Inductive switches 8 mm in diameter sit in a gripper's body and look at a steel cam that passes in front. We need the part that holds such a switch at the right depth and lets it be clamped and changed. Annual need: 800, two per gripper.

Datum: the shoulder at the rear end of the seat in the aluminium body, forward positive. The seat is 9.8 mm wide from 0 to 8 mm and reamed to 10 mm from 8 to 15 mm, where it opens into the jaw's slot. The part goes in from that end. The switch comes from behind, through an 8.5 mm hole.

The jaw's sole slides past at 15.03 mm and the cam at 15.33 mm. The switch should stop about 1 mm short of the cam and never touch it. A 4 mm pin presses on the part from the side, centred at 4.5 mm, to clamp the switch. Coolant mist is present.

One end has to stay put and the other has to give. The front 5.2 mm is a closed collar of 10.04 mm, pressed into the reamed seat. Behind it the sleeve is 9.7 mm across and slit on one side, 1.2 mm wide and 9 mm long, so the slit ends before the collar.

Where the pin presses, a waist of 9.1 mm leaves a wall of about 0.5 mm round the 8.05 mm bore. It closes on the switch easily.

A lip at the front, 0.5 mm thick with a 7 mm hole, stops the switch 0.9 mm from the cam. The whole sleeve is 14.9 mm long and stays 0.1 mm below the jaw's slot.

The bore flares at the rear to lead the switch in. Aluminium 6061-T6 turns well; collar, waist and bore are made in one chucking, and the slit is milled.

The model, in build123d:

```python
"""Sensor sleeve."""

from build123d import *

SENSOR_D = 8
SLEEVE_SEAT_D = 10
SENSOR_PASS_D = 8.5
SLEEVE_D, SLEEVE_L, SLEEVE_BORE_D, SLEEVE_EDGE = 9.7, 14.9, SENSOR_D + 0.05, 0.1
SLEEVE_COLLAR_D, SLEEVE_COLLAR_L, SLEEVE_LEAD = SLEEVE_SEAT_D + 0.04, 5.2, 0.7  # unslit, and pressed into the seat
SLEEVE_LIP_D, SLEEVE_LIP_T = 7, 0.5  # stops the switch 0.9 short of the cam
SLEEVE_WAIST_D, SLEEVE_WAIST_Z, SLEEVE_WAIST_W = 9.1, 2.3, 6  # the clamping bolt presses it onto the switch
SLEEVE_SLIT, SLEEVE_SLIT_L = 1.2, 9


def sleeve_outlines():
    """Outside and inside of the sleeve, as (radius, z) from the end that the switch enters."""
    r, collar, collar_z = SLEEVE_D / 2, SLEEVE_COLLAR_D / 2, SLEEVE_L - SLEEVE_COLLAR_L
    bore, lip, lip_z = SLEEVE_BORE_D / 2, SLEEVE_LIP_D / 2, SLEEVE_L - SLEEVE_LIP_T
    return ([(r - SLEEVE_EDGE, 0), (r, SLEEVE_EDGE), (r, collar_z - SLEEVE_LEAD), (collar, collar_z), (collar, SLEEVE_L)],
            [(SENSOR_PASS_D / 2 + SLEEVE_EDGE, 0), (bore, SLEEVE_LEAD), (bore, lip_z), (lip, lip_z), (lip, SLEEVE_L)])


outside, inside = sleeve_outlines()
with BuildPart() as sleeve:
    with BuildSketch(Plane.XZ):
        Polygon(*outside, *reversed(inside), align=None)
        with Locations((SLEEVE_WAIST_D / 2, SLEEVE_WAIST_Z)):
            Rectangle(SLEEVE_D, SLEEVE_WAIST_W, align=(Align.MIN, Align.MIN), mode=Mode.SUBTRACT)
    revolve(axis=Axis.Z)
    with BuildSketch(Plane.YZ):
        SlotOverall(2 * SLEEVE_SLIT_L, SLEEVE_SLIT, rotation=90)
    extrude(amount=SLEEVE_D, mode=Mode.SUBTRACT)

result = sleeve.part
```
